An optical module is held in its cage by a spring tongue, hooked over a fixed post 0.65 high. This part lifts the tongue off when the handle opens. Datum, mm: x rearward from the cage stop, z up from the module's lower face; the latch face is z 8.55.
- Post: x 2.6 to 4.4, 2.1 wide at its foot. Tongue: 5 N.
- Handle's cam: radius 0.25, 4.2 wide, at x -8.55, z 9.88; pushes 2.25 rearward.
- Guide: floor z 8.4, 4.85 wide; roof z 9.35 at x -4.9, rising 6° rearward.
- Cut in the guide's floor: two grooves at y ±1.93, 0.95 wide, down to z 7.3, from x -5.5 to the ramps; a middle channel for the spring, 1.6 wide, down to z 6.85, open to the front.
- Web in the middle of the guide's rear end: 2.8 wide, x -1.1 to 0, up to the roof.
- Ramps: y ±1.93, 0.75 wide, 17.5°, from x -1.1, z 7.35 to x 1.45, z 8.15.
- Return spring: 1.45 outside, axis z 7.65, front end x -7.6, up to 4.8 N.
- At rest, nothing behind x 0 stands above the latch face, and the front stays below z 10.45.

Yearly need: 200,000.

The tongue must rise by more than 0.65 mm on both sides of the post, so the slider is a fork. Its two prongs are 0.75 mm wide and 3.1 apart, which clears the post's foot by about 0.5 mm on each side.

Keels under the prongs match the 17.5° ramps. Over the 2.25 mm stroke they climb 0.71 mm and tilt the plate. At rest the prong tops start level with the latch face at the stop and fall away at 12°, so they leave the tongue alone. In front of the stop a 25° wedge rises to the plate's top. As the slider moves in, this wedge comes under the tongue, above the keel, and adds lift.

The plate is 0.65 mm thick and runs under the sloping roof. A lip at the front, leaning 7°, takes the cam, and a round tab below it takes the spring.

Die-cast zinc, nickel-plated, gives all these slopes in one piece. The prong tips stay blunt, about 0.25 mm, so that they fill.

The model, in CadQuery:

```python
"""Release slider."""

from math import cos, radians, tan
import cadquery as cq

PLAY = 0.05
GAP = 0.1
DRAFT = 1
EDGE_R = 0.2
HEIGHT = 8.55
NOSE_SEAM = 9.35
NOSE_TOP = 10.35
BLOCK_X = -1.2
STEP_X = BLOCK_X + GAP
PIVOT_X = -7.55
CAM_X = -1.0
CAM_R = 0.25
BEARING_D = 1.25
CAM_Z = 1.15
PIVOT_Z = NOSE_SEAM - BEARING_D / 2
SLIDER_W, LIP_END, PRONG_W, PRONG_X = 4.6, -7.25, 0.75, 1.15
SLIDER_Z, SLIDER_T, FORK_X, LIP_LEAN = 8.4, 0.65, -3.5, 7
CREST_X, CREST_Z, CLIMB, PRONG_SLOPE, WEDGE_SLOPE = 1.45, 8.15, 17.5, 12, 25
TAB_X = -7.6
SPRING_D = 1.45
SPRING_Z = 7.65
KEEL_Z, TOE_Z = (CREST_Z - (CREST_X - x) * tan(radians(CLIMB)) for x in (STEP_X, PRONG_X))
LIP_X, FOOT_X = (PIVOT_X + CAM_X + CAM_R / cos(radians(LIP_LEAN)) + (z - PIVOT_Z - CAM_Z) * tan(radians(LIP_LEAN)) for z in (NOSE_TOP, SLIDER_Z))
UNDERSIDE = [(FOOT_X, SLIDER_Z), (FORK_X, SLIDER_Z), (STEP_X, KEEL_Z), (PRONG_X, TOE_Z)]


def half_width(z):
    """Half the slider's width at a height, with the draft on its sides."""
    return SLIDER_W / 2 - (z - SLIDER_Z) * tan(radians(DRAFT / 2))


top, slope, wedge = SLIDER_Z + SLIDER_T, tan(radians(PRONG_SLOPE)), tan(radians(WEDGE_SLOPE))

# plate with the lip in front; behind the stop shoulder the prongs lie under the shell's face
# a steeper wedge on each prong comes out of the tunnel and lifts the cage's tongue right over the keel
low, high = KEEL_Z - 1, NOSE_TOP + 1
sides = (
    cq.Workplane("YZ")
    .polyline([(-half_width(low), low), (half_width(low), low),
               (half_width(high), high), (-half_width(high), high)])
    .close()
    .extrude(10, both=True)
)
slider = (
    cq.Workplane("XZ")
    .polyline([*UNDERSIDE, (PRONG_X, HEIGHT - PRONG_X * slope), (0, HEIGHT), ((HEIGHT - top) / wedge, top),
               (LIP_END + PLAY, top), (LIP_END, NOSE_TOP), (LIP_X, NOSE_TOP)])
    .close()
    .extrude(SLIDER_W, both=True)
    .intersect(sides)
    .faces(">Z").edges().fillet(GAP)
)

# fork, which leaves two prongs
fork_end = PRONG_X + 1
fork = (
    cq.Workplane("XY", origin=((FORK_X + fork_end) / 2, 0, top))
    .placeSketch(cq.Sketch().rect(fork_end - FORK_X, SLIDER_W - 2 * PRONG_W).vertices().fillet(EDGE_R))
    .extrude(KEEL_Z - GAP - top, taper=DRAFT / 2)
)
slider = slider.cut(fork)

# tab for the spring
tab_r = (SPRING_D - GAP) / 2
tab = (
    cq.Workplane("YZ", origin=(TAB_X, 0, 0))
    .moveTo(-tab_r, SLIDER_Z)
    .lineTo(-tab_r, SPRING_Z)
    .threePointArc((0, SPRING_Z - tab_r), (tab_r, SPRING_Z))
    .lineTo(tab_r, SLIDER_Z)
    .close()
    .extrude(FOOT_X - TAB_X)
)

result = slider.union(tab)
```
